This plate closes the top of a survey quadcopter's body and shares the arms' bending with a lower plate 46 mm below. 300 a year, outdoors.

Datum: body centre, nose to +y, mm.
- Cover rims above and below run 1 mm inside this outline (x, y, corner radius; mirror in x): (0, 175, 20), (38, 165.5, 100), (64, 155.5, 35), (134.5, 85, 15), (118, 0, 160), (134.5, -85, 15), (63, -156.5, 35), (32, -160, 100).
- M4 screws from four arm sockets, in every quadrant: (65.8, 81.3), (81.3, 65.8), (88.4, 103.9), (103.9, 88.4). Each socket pushes or pulls 640 N in the plate's plane.
- M4 spacers in every quadrant: (103.9, 43.1), (35, 138).
- M4 gel mounts: (±60, 0), (0, ±60). M4 mast spacers: (±31, -86).
- A 96 mm square circuit board at the centre must lift out upward.
- Leads loop up through the plate on the diagonals, at radius 45 to 90.

The arms load this plate almost wholly in its own plane, so a flat sheet is enough. I rout it from 2.5 mm phenolic laminate. Each socket's 640 N is shared by four screws, 160 N each, and 160 / (4 x 2.5) = 16 MPa of bearing pressure is low for the laminate.

The edge follows the given outline, 1 mm outside the cover rims. A 102 mm square hatch passes the 96 mm board with 3 mm to spare all round. On each diagonal a 46 mm round window at radius 68 clears the leads from radius 45 to 91. The windows run into the hatch's corners, so the opening has no sharp inner corner there. About 12 mm of sheet stays between a window and the nearest socket screw hole.

All 30 screw holes are 4.5 mm. That gives M4 screws some play to find the threads of four separate sockets, and one size serves them all.

CAD program (FreeCAD, mm):

```python
"""Upper plate."""

import math
import FreeCAD as App
import Part
from FreeCAD import Vector

ARM_ANGLES = (45, -45, -135, 135)  # front right, rear right, rear left, front left
CLEAR = {3: 3.4, 4: 4.5}  # clearance holes
OUTLINE = [(0, 175, 20), (38, 165.5, 100), (64, 155.5, 35), (134.5, 85, 15), (118, 0, 160), (134.5, -85, 15), (63, -156.5, 35), (32, -160, 100)]  # right half: x, y, corner radius
UPPER_T = 2.5
HATCH_W, WINDOW_R, WINDOW_D = 102, 68, 46  # the power board lifts out through the hatch; the windows pass the leads
END_SPACER = (35, 138)
JOINT_R = 174
SOCKET_BACK = -75
SOCKET_NECK = -33
WEB_T = 10
SOCKET_SCREWS = (SOCKET_BACK + WEB_T / 2, SOCKET_NECK - WEB_T / 2)
SOCKET_SCREW_Y = 11


def on_diagonal(x, y):
    """A point of the front right arm joint, in the frame."""
    return (JOINT_R + x - y) / math.sqrt(2), (JOINT_R + x + y) / math.sqrt(2)


def four(x, y):
    return [(x, y), (x, -y), (-x, -y), (-x, y)]


HIP_INNER = on_diagonal(SOCKET_SCREWS[0], -SOCKET_SCREW_Y)
HIP_OUTER = on_diagonal(SOCKET_SCREWS[1], -SOCKET_SCREW_Y)
STRUT_Y = HIP_INNER[1]
HIP_SPACER = (HIP_OUTER[0], 2 * STRUT_Y - HIP_OUTER[1])
SOCKET_HOLES = [p for x in SOCKET_SCREWS for s in (1, -1) for p in four(*on_diagonal(x, s * SOCKET_SCREW_Y))]
SPACERS = four(*HIP_SPACER) + four(*END_SPACER)
DAMPER_R = 60
DAMPERS = [(DAMPER_R, 0), (0, -DAMPER_R), (-DAMPER_R, 0), (0, DAMPER_R)]
GNSS_Y = -86
MAST_X = 31


def rounded(corners):
    """A face through corners (x, y, radius), each rounded."""
    arcs = []
    for a, b, c in zip(corners[-1:] + corners, corners, corners[1:] + corners[:1]):
        p = Vector(b[0], b[1], 0)
        u, v = (Vector(a[0], a[1], 0) - p).normalize(), (Vector(c[0], c[1], 0) - p).normalize()
        half = u.getAngle(v) / 2
        arcs.append((p + u * (b[2] / math.tan(half)), p + (u + v).normalize() * (b[2] / math.sin(half) - b[2]), p + v * (b[2] / math.tan(half))))
    edges = []
    for arc, after in zip(arcs, arcs[1:] + arcs[:1]):
        edges += [Part.Arc(*arc).toShape(), Part.LineSegment(arc[2], after[0]).toShape()]
    return Part.Face(Part.Wire(edges))


def both_sides(half):
    return half + [(-x, *rest) for x, *rest in half[::-1] if x]


plate = rounded(both_sides(OUTLINE)).extrude(Vector(0, 0, UPPER_T))
plate = plate.cut(Part.makeBox(HATCH_W, HATCH_W, UPPER_T + 2, Vector(-HATCH_W / 2, -HATCH_W / 2, -1)))

window = Part.makeCylinder(WINDOW_D / 2, UPPER_T + 2, Vector(-WINDOW_R, 0, -1))  # its seam falls in the hatch
plate = plate.cut([window.rotated(Vector(0, 0, 0), Vector(0, 0, 1), angle) for angle in ARM_ANGLES])

holes = SOCKET_HOLES + SPACERS + DAMPERS + [(MAST_X, GNSS_Y), (-MAST_X, GNSS_Y)]
plate = plate.cut([Part.makeCylinder(CLEAR[4] / 2, UPPER_T + 2, Vector(x, y, -1)) for x, y in holes])

result = plate.removeSplitter()
Part.show(result)
```
